An air cylinder pulls a sliding spindle housing with up to 95 N through a small load cell, and a lug has to pass that pull into the housing's side. The pull runs parallel to the housing's flat face, 19.5 mm out from it, and the cell ends in an M4 stud 7 mm long; the housing offers two M4 threads 9 mm deep, 20 mm to each side of the line of pull. A cover stands 34.5 mm from the housing's face, and 20 lugs a year are needed.

The pull acts 19.5 mm off the housing and tries to tip the lug: 95 × 19.5 = 1.85 N·m. A plain block, 10 mm thick along the pull, 28 mm deep and 50 mm wide, resists it. Two M4 screws need about 1,850 × 6 / 10 / 2 = 560 N each to keep its foot shut, well within what an M4 can give.

The screws pass through the full depth. Their heads end 32 mm from the housing, 2.5 mm short of the cover.

The cell's stud screws into an M4 thread midway between them, so the pull doesn't twist the lug. All 7 mm of it engages in the 10 mm thickness.

Bending stress at the foot is under 3 MPa, so 6061-T6 is chosen for easy milling. The cross thread follows in a jig.

The part in CadQuery (millimetres):

```python
"""Tension lug. The pull runs along X, on the line y = 268.5, z = 165; the housing's face is y = 249."""

import cadquery as cq

CLEARANCE = {3: 3.4, 4: 4.5, 5: 5.5, 6: 6.6, 8: 9}
MANDREL_Y, MANDREL_Z = 225, 165
HOUSING = 48
CROSS_BOLT_Z = 20
CYLINDER_Y = 268.5
LUG_THICK = 10

near = MANDREL_Y + HOUSING / 2
lug = (
    cq.Workplane("XY", origin=(0, near, MANDREL_Z))
    .box(LUG_THICK, 28, HOUSING + 2, centered=(True, False, True))
)
cross_bolts = (
    cq.Workplane("XZ", origin=(0, near, MANDREL_Z))
    .pushPoints([(0, -CROSS_BOLT_Z), (0, CROSS_BOLT_Z)])
    .circle(CLEARANCE[4] / 2)
    .extrude(-28)
)
pin = (
    cq.Workplane("YZ", origin=(-LUG_THICK / 2, CYLINDER_Y, MANDREL_Z))
    .circle(4 / 2)
    .extrude(LUG_THICK)
)

result = lug.cut(cross_bolts).cut(pin)
```
